- Base of a sheet hood that guides a cable bundle into a hollow shaft at a robot's elbow.
- Origin: the shaft's axis; x toward the side where the bundle arrives.
- It lies on a machined hub face with four M6 threads on a 208 mm circle, at ±50° and ±130° from x.
- A shaft nut, 120 mm across, stands out of that face in the middle.
- The hood is joined permanently on top. Its side walls are 136 mm apart outside, and it stands on the plate from x = −92 to 165 mm. Its roof juts out to x = 215 mm.
- The 18 mm bundle is already in the shaft when the plate is fitted, and can't be unplugged.
- On the −y side a moving rod passes 96 mm from the axis, along a line at 4° to x.
- One per robot: 800 yearly.

The bundle can't be threaded through a closed ring, so the plate is a C. A slot 40 mm wide runs from the front edge to the middle and slides over the laid 18 mm bundle.

The opening in the middle is 126 mm wide with rounded corners. It clears the 120 mm nut by 3 mm and leaves a ledge of 5 mm inside the hood's outer faces, on which the walls can be welded.

Four 6.6 mm holes lie on the hub's threads, outside the walls, where a key reaches them.

On the rod's side the edge is cut straight, 93 mm from the axis and at the rod's angle, so the rod passes with about 3 mm to spare. A round plate out to the screws would be hit.

DC01 sheet, 3 mm thick, is laser cut and tumbled. It takes the weld well and is powder coated with the hood.

The part in build123d (millimetres):

```python
"""Hood plate."""

import math
from collections import namedtuple
from build123d import *

UP = Vector(0, 0, 1)
ORIGIN = Vector(0, 0, 0)
CLEARANCE = {4: 4.5, 5: 5.5, 6: 6.6, 8: 9, 10: 11, 12: 13.5, 16: 17.5, 20: 22}
Sheet = namedtuple("Sheet", "thickness corners holes windows flaps", defaults=((), (), ()))  # holes: (x, y, diameter)


def polar(radius, degrees):
    return radius * math.cos(math.radians(degrees)), radius * math.sin(math.radians(degrees))


J2_RANGE = (-44, 100)
Bolts = namedtuple("Bolts", "circle angles m")
SHEET = 3
OVERRUN = 2  # degrees past the range at which the buffers are met
HOOD_ANGLE = 142
HOOD_X = (-92, 5, 165, 215)  # foot of the slope, its top, end of the walls, end of the roof
HOOD_SCREWS = Bolts(208, [50, 130, 230, 310], 6)
HUB_FLAT, HUB_FLAT_ANGLE = 93, 90 - J2_RANGE[0] + 2 * OVERRUN  # the hub is cut flat on the moving rod's side; the rod comes nearest when the robot's arm, on joint J2, has squeezed its end buffers by half


def polygon(corners):
    """A face through (x, y) corners; a third figure rounds that corner."""
    with BuildSketch() as sketch:
        with BuildLine():
            Polyline([p[:2] for p in corners], close=True)
        make_face()
        for radius in {p[2] for p in corners if len(p) > 2 and p[2]}:
            fillet([sketch.vertices().sort_by_distance(p[:2])[0] for p in corners if p[2:] == (radius,)], radius)
    return sketch.sketch


def blank(corners, holes=(), windows=()):
    """A flat outline, by its corners or its diameter, with its holes and windows."""
    with BuildSketch() as sketch:
        if isinstance(corners, list):
            add(polygon(corners))
        else:
            Circle(corners / 2)
        for x, y, d in holes:
            with Locations((x, y)):
                Circle(d / 2, mode=Mode.SUBTRACT)
        for opening in windows:
            add(polygon(opening), mode=Mode.SUBTRACT)
    return sketch.sketch


HOOD_PLATE_SIDE = [(-118, 118, 116), (70, 118, 60), (HOOD_X[2] + 8, 78, 10), (HOOD_X[2] + 8, 20, 10), (63, 20, 10), (63, 63, 32), (-63, 63, 60)]  # slotted, to go over the laid harness
HOOD_PLATE_FLAT = [(x, x * math.tan(math.radians(HOOD_ANGLE - HUB_FLAT_ANGLE)) - HUB_FLAT, r) for x, r in ((HOOD_PLATE_SIDE[0][0], 80), (HOOD_PLATE_SIDE[2][0], 10))]  # along the hub's flat
HOOD_PLATE = Sheet(SHEET, HOOD_PLATE_FLAT + [(x, -y, r) for x, y, r in HOOD_PLATE_SIDE[3:]] + HOOD_PLATE_SIDE[::-1],
                   [(*polar(HOOD_SCREWS.circle / 2, a), CLEARANCE[6]) for a in HOOD_SCREWS.angles])
sheet = HOOD_PLATE

t = sheet.thickness
with BuildPart() as piece:
    extrude(blank(sheet.corners, sheet.holes, sheet.windows), amount=t, dir=UP)
    for flap in sheet.flaps:
        start, edge = Vector(flap.start), Vector(flap.end) - Vector(flap.start)
        hinge = Axis(start + UP * 2 * t, edge)
        with BuildSketch(Plane(start, x_dir=edge, z_dir=edge.cross(UP))):
            Rectangle(edge.length, t, align=Align.MIN)
        revolve(axis=hinge, revolution_arc=flap.angle)
        normal = UP.rotate(Axis(ORIGIN, edge), flap.angle)
        with BuildSketch(Plane(hinge.position - normal * 2 * t, x_dir=edge, z_dir=normal)):
            add(blank(flap.corners, flap.holes))
        extrude(amount=t)

result = piece.part
```
